This cap closes the grip of a hand-held tool, takes its hose, and is what the tool hangs by. The datum is on the axis where the grip's sloping top edge crosses it. That edge falls 18° toward the front.

- Grip: two shells with 2 mm walls, reaching 21 mm behind the axis and 16 mm before it, 34 mm wide, corners R15.
- Hose fitting: M16 × 1.5, thread 15 mm long, upright on the axis, with its seat 10 mm above the datum. A collar 19.5 mm across sits on it.
- One 2.2 mm screw crosses the grip 12 mm behind the axis and 12 mm below the datum, between posts 2 mm apart. It may hold the cap.
- A key panel ends at the front edge and must be kept down.
- Parking knob: round head 10 mm across on a 6 mm neck, 4 mm long. The tool hangs behind its grip.
- Load: 0.75 kg hanging, or 7.4 N.
- 500 a year, wiped with disinfectant.

Hanging, hose and lid come together in one PC-ABS moulding, since a metal hook would add a piece and a joint.

The lid follows the 18° slope, is 2.6 mm thick measured upright, or 2.5 mm square to its face, and overhangs the grip by 0.8 mm, so it covers the shells' edges and the end of the key panel. A lip, 1.4 mm thick at the front and with its draft 1.8 mm at the rear, stands inside the shells and keeps them in line.

At the rear the lid runs out into a hook with a 10.5 mm eye, 27 mm behind the axis. It drops over the knob's 10 mm head. The eye leaves 2.25 mm of material on each side, and 7.4 N on its rim gives about 9 MPa there at rest, where PC-ABS bears about 50 MPa. That does not allow for a drop. The rim gives only 0.13 mm under this load, so a fall of 5 mm onto the knob brings about ten times as much, or 90 MPa, and can break the eye. The tool must be set down on the knob by hand.

A boss 21 mm across stands upright through the slope and gives the fitting a level seat. Its M16 thread is 13 mm deep and is tapped after moulding.

A tab 1.9 mm thick reaches down between the two posts, and the grip's own screw passes through it. That one screw holds the cap, so it also takes any tug on the hose.

CAD program (CadQuery, mm):

```python
"""Top cap. The datum is at z = 270, and x points to the front."""

import math
import cadquery as cq

FITTING_THREAD = 16
WALL = 2
GRIP_BACK, GRIP_FRONT, GRIP_W, GRIP_R = -21, 16, 34, 15
GRIP_TOP, CAP_SLOPE = 270, 18
GRIP_SCREWS = [(-37.3, 98), (37.3, 98), (-12, 207), (-12, 258)]  # x and z of the grip's screws; the last one holds this cap
GRIP_SCREW_HOLE = 2.4
CAP_H, CAP_T, CAP_PROUD = 5, 2.6, 0.7
HOOK_X, HOOK_R, HOOK_ROOT_R = -27, 7.5, 12
EYE_D = 10.5  # takes the hanger knob
CAP_BOSS_D, CAP_BOSS = 21, (267, 280)
CAP_TAB_T, CAP_CORE = 2, 14


def sin(a):
    return math.sin(math.radians(a))


def cos(a):
    return math.cos(math.radians(a))


CAP_NORMAL = (sin(CAP_SLOPE), 0, cos(CAP_SLOPE))


def cap_plane(above):
    """The sloping top of the grip, or a plane that far above it."""
    return cq.Plane(
        origin=(0, 0, GRIP_TOP + above), xDir=(cos(CAP_SLOPE), 0, -sin(CAP_SLOPE)), normal=CAP_NORMAL
    )


def cap_slab(low, high):
    """All the space between two sloping planes."""
    return cq.Workplane(cap_plane(low)).rect(120, 120).extrude((high - low) * cos(CAP_SLOPE))


def grip_oval(proud, draft=0):
    """A body of the grip's whole section, that far outside its skin, which widens upward by draft."""
    section = (
        cq.Sketch()
        .rect(GRIP_FRONT - GRIP_BACK + 2 * proud, GRIP_W + 2 * proud)
        .vertices()
        .fillet(GRIP_R + proud)
    )
    return (
        cq.Workplane("XY", origin=((GRIP_BACK + GRIP_FRONT) / 2, 0, GRIP_TOP - 12))
        .placeSketch(section)
        .extrude(32, taper=-draft)
    )


def cone(r0, r1, low, high):
    """An upright cone between two heights."""
    return cq.Workplane(obj=cq.Solid.makeCone(r0, r1, high - low, cq.Vector(0, 0, low), cq.Vector(0, 0, 1)))


drilled = True

under = CAP_H - CAP_T
middle = GRIP_BACK + GRIP_R + 2

# two circles and the tangents between them
side = math.degrees(math.acos((HOOK_ROOT_R - HOOK_R) / (middle - HOOK_X)))
root_x, root_y = middle - HOOK_ROOT_R * cos(side), HOOK_ROOT_R * sin(side)
tip_x, tip_y = HOOK_X - HOOK_R * cos(side), HOOK_R * sin(side)
hook = (
    cq.Workplane("XY", origin=(0, 0, GRIP_TOP - 12))
    .moveTo(root_x, root_y)
    .threePointArc((middle + HOOK_ROOT_R, 0), (root_x, -root_y))
    .lineTo(tip_x, -tip_y)
    .threePointArc((HOOK_X - HOOK_R, 0), (tip_x, tip_y))
    .close()
    .extrude(32)
)
lid = (
    grip_oval(CAP_PROUD + 0.1)
    .union(hook)
    .edges("|Z")
    .filter(lambda e: HOOK_X < e.Center().x < middle - HOOK_ROOT_R and abs(e.Center().y) > HOOK_R)
    .fillet(4)
)

cap = (
    lid.intersect(cap_slab(under, CAP_H))
    .faces(cq.selectors.DirectionMinMaxSelector(cq.Vector(*CAP_NORMAL)))
    .edges()
    .fillet(1)
)
cap = cap.cut(cq.Workplane("XY", origin=(HOOK_X, 0, GRIP_TOP)).circle(EYE_D / 2).extrude(20))
cap = cap.union(grip_oval(CAP_PROUD - 0.5, 1).intersect(cap_slab(0, under)))
cap = cap.union(grip_oval(-WALL - 0.4, 1).intersect(cap_slab(-2.5, 0)))  # lip inside the shells
cap = cap.cut(grip_oval(-WALL - 1.6, -1).intersect(cap_slab(-3, under)))

boss = cone(CAP_BOSS_D / 2 - 0.2, CAP_BOSS_D / 2 + 0.1, *CAP_BOSS)
x, z = GRIP_SCREWS[-1]
tab_h = CAP_BOSS[1] - z + 3.5
widening = 2 * tab_h * math.tan(math.radians(0.6))
tab = (  # tab that the top screw passes through
    cq.Workplane("XY", origin=(x, 0, z - 3.5))
    .rect(6, CAP_TAB_T - 0.1)
    .workplane(offset=tab_h)
    .rect(6 + widening, CAP_TAB_T - 0.1 + widening)
    .loft(ruled=True)
)
cap = cap.union(boss.union(tab).intersect(cap_slab(-40, CAP_H)))

seat = cone(CAP_BOSS_D / 2 + 0.2, CAP_BOSS_D / 2, CAP_BOSS[1] - 10, CAP_BOSS[1])
cap = cap.union(seat.intersect(cap_slab(CAP_H - 1, CAP_H + 20)))
cap = cap.cut(cone(CAP_CORE / 2, CAP_CORE / 2 - 0.25, *CAP_BOSS))
if drilled:
    cap = cap.cut(
        cq.Workplane("XY", origin=(0, 0, CAP_BOSS[0]))
        .circle(FITTING_THREAD / 2)
        .extrude(CAP_BOSS[1] - CAP_BOSS[0])
    )
    cap = cap.cut(
        cq.Workplane("XZ", origin=(x, 0, z)).circle(GRIP_SCREW_HOLE / 2).extrude(CAP_TAB_T, both=True)
    )

result = cap
```
